- Closes the underside of a drone's body against rain and gives it its shape. 300 a year.
- Datum: body centre, on the joint with the upper shell; x to the tail, y to the right as one faces the nose, depths downward.
- The upper shell's outline passes (268, 0), (228, 115), (134, 146), (-106, 199), (-228, 108) and (-266, 0), mirrored in y. Six stubs, at 30° and every 60°, end at radius 282, 70 wide, and widen inward by 15° a side. A pointed block behind each side stub has its tip at (143, ±199).
- Each stub is glued round an arm root, 67.3 wide and 28.7 deep.
- Between the stubs, strips 12 high and 1 thick are glued inside across the joint with the upper shell.
- Two cross beams lie on the floor at depth 48.9. M4 screws pass at x = ±98 ± 22.5, y = ±70 and ±118, and at (±98, ±45); M3 screws on 90 × 72. The M4 screws hold the legs and the payload to the beams, and clamp the floor between the beams and a 1 mm laminate plate outside.
- A 12 mm button sits at (215, 45), a grommet for a 16 mm hole at (-40, -100).
- The frame inside carries the flight loads.
- Water must drain at both ends.

The frame carries the loads, so this can be a thin, light cover. ABS sheet, vacuum formed over a raised tool, gives the whole shape in one pull, and the tool is affordable at 300 a year. The wall is 1.1 mm.

The stubs and side blocks form a flat star 30 mm deep, which leaves 0.2 mm for glue over the roots. The middle drops on to 50 mm, so its inner face meets the beams at 48.9 mm. All walls lean by 3° so that the sheet comes off the tool. The belly's edge is rounded by 8 mm and the star's by 5 mm, which keeps the sheet from thinning at sharp corners.

The stubs are formed 10 mm too long and cut open on the router, which leaves clean ends. The rim stops 0.09 mm short of the joint for the glue. The router also cuts the screw holes, 12.2 mm for the button, 16 mm for the grommet, and a 4.5 mm drain at x = ±215.

CAD program (CadQuery, mm):

```python
"""Lower shell. Belly up, as it is formed: z is the depth, and y runs opposite to the brief's."""

import math
import cadquery as cq

ARM_ANGLES = (30, 90, 150, 210, 270, 330)
SKIN, SKIN_DRAFT, PARTING_GAP = 1.1, 3, 0.09  # each half stops short of the parting, for the glue
STUB_R, STUB_W, STUB_TAPER = 282, 70, 15
STUB_TRIM = 10  # formed this much longer, then cut open
SLAB_H, SLAB_CORNER, SLAB_ROUND, SLAB_BLEND = 30, 7, 5, 3
SIDE_BLOCK = (143, 199)  # tip of the block behind each side stub
SHOULDER = [(-266, 0), (-261, 35), (-248, 75), (-228, 108), (-200, 138), (-163, 168), (-133, 191), (-106, 199), (-76, 194),
            (-30, 183), (15, 172), (72, 159), (134, 146), (192, 134), (228, 115), (253, 80), (265, 42), (268, 0)]
BELLY_Z, BELLY_ROUND = 50, 8
DRAIN_X = 215  # a hole at nose and tail
PAYLOAD_Y = 45
OUTLET_AT, OUTLET_HOLE = (-40, -100), 16  # a blind grommet in the belly, for the payload's leads
BUTTON_AT, BUTTON_HOLE = (215, 45), 12.2  # the stop button, outside on the belly
M3_HOLE, M4_HOLE = 3.4, 4.5
STRUT_X = 98
FOOT_BOLTS = [(x, y) for x in (-22.5, 22.5) for y in (70, 118)]
BOARD_HOLES = (90, 72)
BEAM_NUTS = [*FOOT_BOLTS, (0, PAYLOAD_Y)]


def tan(degrees):
    return math.tan(math.radians(degrees))


def both_ends(points):
    return [(x, s * y) for x, y in points for s in (-1, 1)]


def both_beams(points):
    return [(s * (STRUT_X + x), y) for x, y in both_ends(points) for s in (-1, 1)]


def contour(half, z, inset=0):
    """A smooth closed outline through one half's points and their mirror image."""
    points = [cq.Vector(x, y, z) for x, y in half] + [cq.Vector(x, -y, z) for x, y in half[-2:0:-1]]
    around = zip(points[-1:] + points, points, points[1:] + points[:1])
    points = [p + (b - a).normalized().cross(cq.Vector(0, 0, 1)) * inset for a, p, b in around]
    spline = cq.Edge.makeSpline(points, periodic=True, parameters=list(range(len(points) + 1)))
    return cq.Wire.assembleEdges([spline])


def flank(angle, r, side):
    """A point in plan on the flank of a stub."""
    y = side * (STUB_W / 2 + (STUB_R - r) * tan(STUB_TAPER))
    c, s = math.cos(math.radians(angle)), math.sin(math.radians(angle))
    return (r * c - y * s, r * s + y * c)


def slab(wall, foot):
    """The flat star of six stubs and two side blocks."""
    end = STUB_R + STUB_TRIM
    half = [flank(30, 170, -1), flank(30, end, -1), flank(30, end, 1), flank(30, 220, 1), SIDE_BLOCK,
            flank(90, 180, -1), flank(90, end, -1), flank(90, end, 1), flank(90, 150, 1),
            flank(150, 170, -1), flank(150, end, -1), flank(150, end, 1), flank(150, 170, 1)]
    corners = [*half, *[(x, -y) for x, y in half[::-1]]]
    plan = cq.Wire.makePolygon([cq.Vector(x, y, foot) for x, y in corners], close=True)
    plan = plan.fillet2D(SLAB_CORNER, plan.Vertices())
    return (
        cq.Workplane("XY", origin=(0, 0, foot))
        .newObject(plan.offset2D(-wall - foot * tan(SKIN_DRAFT)))
        .toPending()
        .extrude(SLAB_H - wall - foot, taper=SKIN_DRAFT)
        .faces(">Z").edges().fillet(SLAB_ROUND - wall)
    )


def hull(wall, foot, height):
    """The slab with the shoulder's outline rising through it, blended where they meet; wall gives the inner face."""
    low = foot - 10
    rings = [contour(SHOULDER, z, wall + z * tan(SKIN_DRAFT)) for z in (low, height)]
    tower, star = cq.Solid.makeLoft(rings, True), slab(wall, foot - 5)
    below = cq.Workplane("XY", origin=(0, 0, foot - 10)).box(3 * STUB_R, 3 * STUB_R, 20)

    def where_they_meet(edge):
        middle = cq.Vertex.makeVertex(*edge.positionAt(0.5).toTuple())
        return all(solid.distance(middle) < 0.01 for solid in (tower, star.val()))

    body = cq.Workplane(obj=tower).union(star).cut(below)
    return body.edges().filter(where_they_meet).fillet(SLAB_BLEND + wall)


def lower_form(wall=0, foot=0):
    return (
        hull(wall, foot, BELLY_Z - wall)
        .faces(">Z").edges().fillet(BELLY_ROUND - wall)
        .mirror("XZ")  # turned over, it meets the upper half edge to edge
    )


def skin(outer, inner):
    """The wall between two forms that stand on one plane."""
    outer_rim, inner_rim = (form.faces("<Z").val().outerWire() for form in (outer, inner))
    walls = outer.faces("not <Z").vals() + inner.faces("not <Z").vals()
    rim = cq.Face.makeFromWires(outer_rim, [inner_rim])
    return cq.Solid.makeSolid(cq.Shell.makeShell([*walls, rim]))


def stub_ends():
    return (
        cq.Workplane("XY")
        .polarArray(STUB_R + STUB_TRIM, ARM_ANGLES[0], 360, len(ARM_ANGLES))
        .box(2 * STUB_TRIM, 2 * STUB_W, 3 * SLAB_H)
    )


shell = (
    cq.Workplane("XY", origin=(0, 0, BELLY_Z))
    .newObject([skin(lower_form(0, PARTING_GAP), lower_form(SKIN, PARTING_GAP))])
    .cut(stub_ends())
    .pushPoints([*both_beams(BEAM_NUTS), (-DRAIN_X, 0), (DRAIN_X, 0)]).hole(M4_HOLE, 5)
    .rarray(*BOARD_HOLES, 2, 2).hole(M3_HOLE, 5)
)
for (x, y), d in ((BUTTON_AT, BUTTON_HOLE), (OUTLET_AT, OUTLET_HOLE)):
    shell = shell.pushPoints([(x, -y)]).hole(d, 5)

result = shell
```
